- Last intermediate gear of a servo, and the most heavily loaded pinion in it.
- Runs on a fixed 1.2 mm steel pin. It stands at height 0 on the pinion of another gear, which turns faster; the cover is at 7.2.
- Driving pinion: 9 teeth, module 0.3, shift +0.4, tips 3.49 mm, from -0.35 to 2.35. Reduction 3.44. Its own wheel, tips 10.06 mm, turns under this gear, with its top at -0.35.
- Driven wheel: 23 teeth, module 0.4, shift -0.3, tips 9.74 mm, from 2.55 to 7.05. Reduction 3.29.
- Both sit on an axis 6.0 mm away; pressure angle 25°.
- Side walls are 10.1 mm apart. From 4.1 up, the cover closes round the pinion at a radius of 2.0 mm.
- Stall: 53 mN m in, 34 N on the driven teeth, for a second at a time. A third of that without limit.
- Damp air, -30 to +60 °C, light grease.
- 500,000 pieces a year.

The 34 N at the driven wheel decides the material. Acetal keeps its strength in damp air, where nylon softens. Even so, the pinion works near yield at stall, which is bearable only because stall is short.

The reductions give 31 teeth on the wheel and 7 on the pinion. Seven is few, but nine at module 0.4 and 6.0 mm centres would leave 21 for the mate, a reduction of only 2.33. A shift of +0.3 thickens the seven.

The pinion runs up to 7.05 mm, so it covers the driven wheel's full 4.5 mm and leaves 0.15 mm of float under the cover. The wheel is 2.2 mm wide for its 53 / 4.65 = 11 N.

The bore is 1.24 mm. A ring groove 1.0 mm deep, cored from below, thins the thick middle where wheel and pinion join. Three gates are sunk in dimples outside it.

The part in CadQuery (millimetres):

```python
"""Third gear."""

from math import acos, cos, pi, radians, sin, tan
import cadquery as cq

ROOT = 0.2
DECK_TOP = 15.8  # a height in the servo's case; only differences of height count here
BORE_PLAY = 0.04
LEAD_IN = 0.3
STAGES = [(0.2, 9, 48, 0.5), (0.25, 9, 39, 0.6), (0.3, 9, 31, 0.4), (0.4, 7, 23, 0.3)]
TIPS = [(2.34, 9.9), (2.96, 10.06), (3.49, 9.7), (3.77, 9.74)]
FEET = [(1.56, 9.13), (2.0, 9.15), (2.45, 8.66), (2.52, 8.49)]
PRESSURE_ANGLE, BACKLASH = 25, 0.03
FACES = [0.8, 1.0, 2.2, 4.5]
DECK_GAP = 0.3
WHEEL_GAP = 0.35
GEAR_1_Z, GEAR_2_Z, GEAR_3_Z, OUTPUT_Z = (DECK_TOP + DECK_GAP + WHEEL_GAP * k + sum(FACES[:k]) for k in range(4))
TRAIN_TOP = OUTPUT_Z + FACES[3]
GEAR_3_GROOVE = (1.4, 2.7, 1.0)
GROOVE_DRAFT = 5
GATES, GATE_CIRCLE, GATE_DIMPLE = 3, 3.45, (1.0, 0.3)  # sunk gates under each wheel: number, radius, size of a dimple
PIN_D = 1.2


def polar(radius, angle):
    return (radius * cos(angle), radius * sin(angle))


def teeth_outline(module, teeth, shift, tip_d, foot_d, first_tooth):
    """Involute teeth with fully rounded roots; one tooth points along first_tooth."""
    pressure = radians(PRESSURE_ANGLE)
    base, tip, foot = module * teeth / 2 * cos(pressure), tip_d / 2, foot_d / 2

    def half_tooth(radius):
        roll = acos(min(base / radius, 1))
        return (pi / 2 + 2 * shift * tan(pressure) - BACKLASH / 2 / module) / teeth + tan(pressure) - pressure - (tan(roll) - roll)

    radii = [foot + (tip - foot) * (k / 7) ** 1.5 for k in range(8)]
    pitch, outline = 2 * pi / teeth, cq.Workplane("XY")
    for k in range(teeth):
        middle = radians(first_tooth) + k * pitch
        rising = [polar(r, middle - half_tooth(r)) for r in radii]
        falling = [polar(r, middle + half_tooth(r)) for r in reversed(radii)]
        outline = (
            outline.spline(rising)
            .threePointArc(polar(tip, middle), falling[0])
            .spline(falling)
            .tangentArcPoint(polar(foot, middle + pitch - half_tooth(foot)), relative=False)
        )
    return outline.close()


def pinion_outline(stage, toward):
    """A stage's pinion, with a tooth toward its wheel."""
    module, teeth, _, shift = STAGES[stage]
    return teeth_outline(module, teeth, shift, TIPS[stage][0], FEET[stage][0], toward)


def wheel_outline(stage, toward):
    """A stage's wheel, with a gap toward its pinion."""
    module, _, teeth, shift = STAGES[stage]
    return teeth_outline(module, teeth, -shift, TIPS[stage][1], FEET[stage][1], toward + 180 / teeth)


def wheel_hollows(groove):
    """What is sunk into a wheel's underside: the dimples that keep the gates' stubs clear of the wheel below, and its coring."""
    inner, outer, depth = groove
    draft = depth * tan(radians(GROOVE_DRAFT))
    coring = (
        cq.Workplane("XZ")
        .polyline([(inner, 0), (outer, 0), (outer - draft, depth), (inner + draft, depth)])
        .close()
        .revolve(360, (0, 0), (0, 1))
        .faces(">Z")
        .edges("%CIRCLE")
        .fillet(ROOT)
    )
    dimples = (
        cq.Workplane("XY")
        .polarArray(GATE_CIRCLE, 0, 360, GATES)
        .circle(GATE_DIMPLE[0] / 2)
        .extrude(GATE_DIMPLE[1])
    )
    return coring.union(dimples)


stage = 2
toward_pinion = 0
toward_wheel = 0
height = TRAIN_TOP - GEAR_3_Z
shaft = PIN_D
groove = GEAR_3_GROOVE
bore = shaft + BORE_PLAY

gear = (
    wheel_outline(stage, toward_pinion)
    .extrude(FACES[stage])
    .union(pinion_outline(stage + 1, toward_wheel).extrude(height))
    .cut(wheel_hollows(groove))
)

# A bore with a steep lead-in, which leaves the face round it wide.
gear = (
    gear.faces("<Z")
    .workplane(origin=(0, 0, 0))
    .cskHole(bore, bore + 2 * LEAD_IN * tan(radians(30)), 60)
)

result = gear
```
